- The part borders the opening in a sink bottom grid, through which the drain's strainer is lifted out.
- Datum: the opening's centre. The strainer flange is 114 mm across and may sit 1.3 mm off centre. It must stay uncovered, with 3 mm to spare.
- Nearest wires: their edges lie 71.5 mm to the left and right, and 72 mm in front.
- Six hairpins of 3 mm wire are welded on top. Their closed ends will be bent to lie tangent to this part, at 90°, 270°, ±20° and 180 ± 20°. Their undersides are 26.5 mm above the sink floor.
- At least 15 mm must stay free below.
- A hand may press with 100 N anywhere between the hairpins.
- Bare hands reach through. Always wet, up to 100 °C.
- Yearly need: 50,000.

A plain round hoop gives the hand no edge or end to catch on. Its centre-line radius is 64.5 mm in 5 mm wire, so the opening is 124 mm clear. That leaves 3.7 mm beside the flange at the worst offset, and 4.5 mm to the nearest wires outside.

The material is 304 stainless wire, coiled through one full turn on a wire bender and closed by a TIG butt weld, dressed flush.

The weld is the weak point, with a yield of about 215 MPa against 600 MPa in the drawn wire. I put it between the two hairpins on the right, where the span is only 45 mm. A push of 100 N there gives 100 x 45/4 = 1,130 N·mm, or 92 MPa. The longest span, 79 mm, sees 161 MPa in plain wire.

With its top at 26.5 mm, the hoop leaves 21.5 mm free below.

The model, in OpenSCAD:

```openscad
// Drain ring.

$fn = 96;

frame_d = 5;  // wire diameter
ring_r = 64.5;

// Closed by a TIG butt weld between the two hairpins on the right, dressed flush
rotate_extrude($fn = 360)
    translate([ring_r, 0])
        circle(d = frame_d);
```
